- Holds a protective glass in front of a drone camera's lens, and closes the camera case round it.
- Datum: the case's front face, z forward along the lens.
- Case: a 50 mm hole in a 2 mm wall. The face round it is flat for 54 mm across and 50 mm up. Beyond that it falls away: 32.5 mm from the hole's centre it lies 0.9 mm back at the sides, and 2.6 mm at top and bottom.
- Lens: 34 mm across, with its tip at z = 3.5. It must not touch the glass or see the holder.
- Glass: 42 mm across, 1.5 mm thick.
- The camera turns about a point 33 mm behind the face. A fixed drum lies 53.5 mm from that point, and nothing may reach it at any angle.
- Rain and grit from the front, -20 to 40 °C; the holder carries only itself and the glass.
- Yearly need: 100.

The part is light, small and barely loaded, so it is sintered from PA12. Dyed black, it throws little stray light into the lens.

A spigot of 49.6 mm, 4 mm long, drops into the case's hole and is glued. A flange 65 mm across covers the joint from the front. It does not lie on the case all round, though: its edge stands off by 0.9 mm at the sides and 2.6 mm at top and bottom, where rain could run in to the glue. So a 3 mm bead of elastic glue, the same as for the glass, is laid all round the flange's back, close to its edge, before the holder is pressed in. It fills the gap, and what squeezes out is wiped off flush with the edge. The 36 mm bore leaves 1 mm round the lens. The glass lies on a ledge at z = 4.5, 1 mm in front of the lens tip, in a recess of 42.4 mm. It is glued in all round its edge with an elastic glue, for nothing else holds it when the camera looks down, or keeps the rain out. Its face is 1 mm below the recess's rim, so the rim takes the knocks. From there the opening flares to 52 mm, out of the lens's view.

The swing decides the outside. At 10 mm long, a square edge would reach √(43² + 32.5²) = 53.9 mm from the turning point and hit the drum. A 3.5 mm chamfer brings this down to 51.9 mm.

The part in CadQuery (millimetres):

```python
"""Lens barrel."""

import cadquery as cq

LENS_D = 65
LENS_L = 10
LENS_SEAT = 50
GLASS_D = 42
GLASS_T = 1.5

GLASS_SEAT = LENS_L - 4 - GLASS_T
LENS_BARREL = [(GLASS_D / 2 - 3, -4), (LENS_SEAT / 2 - 0.6, -4), (LENS_SEAT / 2 - 0.2, -3.5), (LENS_SEAT / 2 - 0.2, 0), (LENS_D / 2, 0), (LENS_D / 2, LENS_L - 3.5), (LENS_D / 2 - 3.5, LENS_L),
               (LENS_D / 2 - 6.5, LENS_L), (GLASS_D / 2 + 2, LENS_L - 3), (GLASS_D / 2 + 0.2, LENS_L - 3), (GLASS_D / 2 + 0.2, GLASS_SEAT), (GLASS_D / 2 - 3, GLASS_SEAT)]


def turned(profile):
    """Revolves a profile of (radius, z) about z."""
    return cq.Workplane("XZ").polyline(profile).close().revolve(360, (0, 0), (0, 1))


result = turned(LENS_BARREL)  # a bead of elastic glue fills the gap between its flange and the rounded case
```
